- Closes the preload of a bearing pair on a ball screw's shaft and must stay where it is set.
- Datum: its seat on a spacer 8.6 mm across; distances run away from the bearings.
- Shaft thread M6 x 0.75, from 0.7 mm before the seat to 6.3 mm behind it. The thread must survive resetting.
- A fixed retainer ends 0.4 mm before the seat. Its screw heads reach 2.1 mm behind the seat, no nearer the axis than 7.75 mm.
- A coupling starts at 6.3 mm.
- The screw can be held by a key at its far end.
- Load about 2.5 kN in an overrun; 90 rev/s; 1,000 a year.

Room decides the outline. At 14 mm across, the nut turns 0.75 mm inside the retainer's screw heads, and at 6 mm long it stops 0.3 mm short of the coupling. Eight turns of the fine thread carry the load: 2500 / (pi x 5.5 x 6 x 0.5) is about 50 MPa in shear, light for C45.

To lock it I use a radial M3 set screw with a brass tip, which grips the shaft thread without marking it. A second nut would need length that isn't there. The wall is 4 mm thick, so a 4 mm screw sits wholly inside and nothing sticks out at speed.

Two flats, 12 mm apart, take a spanner; the M3 hole comes out on the round side between them. Seat and thread are cut in one chucking, so the nut presses squarely on the spacer.

The part in CadQuery (millimetres):

```python
"""Lock nut. Its seat on the spacer lies at z = 6, its coupling end at z = 0."""

import cadquery as cq

MOUTH = 0.2  # chamfer of the M6 thread, at the seat
LEAD_IN = 0.3  # chamfer of the nut's round outer edges
JOURNAL_D = 6
LOCK_NUT_D = 14
LOCK_NUT_AF = 12
LOCK_NUT_L = 6

flats = cq.Workplane("XY").box(
    LOCK_NUT_D, LOCK_NUT_AF, LOCK_NUT_L, centered=(True, True, False)
)

# M3 for the set screw
set_screw_hole = (
    cq.Workplane("YZ", origin=(0, 0, LOCK_NUT_L / 2))
    .circle(3 / 2)
    .extrude(-LOCK_NUT_D)
)

nut = (
    cq.Workplane("XY")
    .circle(LOCK_NUT_D / 2)
    .extrude(LOCK_NUT_L)
    .faces("|Z")
    .edges()
    .chamfer(LEAD_IN)
    .intersect(flats)
    .faces(">Z")
    .workplane(origin=(0, 0, LOCK_NUT_L))
    .cskHole(JOURNAL_D, JOURNAL_D + 2 * MOUTH, 90)  # M6 x 0.75
    .cut(set_screw_hole)
)

result = nut
```
